Job: cover the finished coil of a transformer, bind down the sleeved ends of its last winding and protect it while it is lowered into the iron core.

The coil is 65.5 mm high over its bobbin's cheeks. Its flat long sides are 83.5 mm apart, and its bowed ends are about 127 mm apart. The long sides go into the core's windows, where 2.4 mm is left on each side, and a strip of board about 2 mm thick is then driven in along the cover. The two ends stay outside the core, with ample room.

Epoxy varnish must soak through the cover into the windings under vacuum. The coil then runs at up to 120 °C. One per transformer.

Glass cloth is the natural choice. It stands the heat, resists the scrape of a driven strip and lets varnish through its weave, which a film would not.

One turn of cloth 0.4 mm thick is enough. That leaves 2 mm of the 2.4 mm on each long side for the packing board.

The cloth is as wide as the coil is high, 65.5 mm, so it lies over the cheeks' rims as well as the winding. It also closes the open ends of the lead slots.

The loose end has to overlap somewhere, and the overlap doubles the thickness to 0.8 mm. In a window that would take room from the packing. The lap is therefore on one of the coil's ends, outside the core, where it is 26 mm wide. A strip of adhesive glass tape holds the loose end down until the varnish fixes it.

The part in build123d (millimetres):

```python
"""Outer wrap."""

from itertools import accumulate, pairwise
from build123d import *

TONGUE = 44.4
STACK = 82
BORE_L = STACK + 0.7
BORE_W = TONGUE + 0.4
BORE_R = 0.5
COIL_H = 65.5
BELLY = 0.14  # the turns cross at the coil's ends, which bow out by this share of their build; the sides are pressed flat
THICK = {"tube": 1.6, "inner primary": 4, "interlayer": 0.25, "outer primary": 5, "barrier": 0.8, "secondary": 7.7, "wrap": 0.4}
BUILD = dict(zip(THICK, pairwise(accumulate(THICK.values(), initial=0))))  # from and to, outward from the bore
WRAP_LAP = 26  # the wrap's ends overlap on the coil's +x end


def span(u, v):
    """A rectangle between two pairs of coordinates, as its corners."""
    return [(u[0], v[0]), (u[1], v[0]), (u[1], v[1]), (u[0], v[1])]


def about(width):
    return -width / 2, width / 2


def girth(build):
    """The coil's outline at a build over its bore. The tube's ends are ridged, for the draft of its slides."""
    x, y = BORE_L / 2 - BORE_R, BORE_W / 2 - BORE_R
    with BuildSketch() as outline:
        with BuildLine():
            for side in (-1, 1):
                end = (side * x, -y), (side * (x + BELLY * build), 0), (side * x, y)
                if build > THICK["tube"]:
                    ThreePointArc(*end)
                else:
                    Polyline(*end)
                Line((-x, side * y), (x, side * y))
        make_face()
        offset(amount=BORE_R + build)
    return outline.sketch


def coil_layer(name, height):
    inside, outside = BUILD[name]
    with BuildPart() as layer:
        with BuildSketch():
            add(girth(outside))
            add(girth(inside), mode=Mode.SUBTRACT)
        extrude(amount=height / 2, both=True)
    return layer.part


outside = BUILD["wrap"][1]
with BuildPart() as wrap:
    add(coil_layer("wrap", COIL_H))
    with BuildSketch():
        add(girth(outside + THICK["wrap"]))
        add(girth(outside), mode=Mode.SUBTRACT)
        Polygon(span((0, STACK), about(WRAP_LAP)), align=None, mode=Mode.INTERSECT)
    extrude(amount=COIL_H / 2, both=True)

result = wrap.part
```
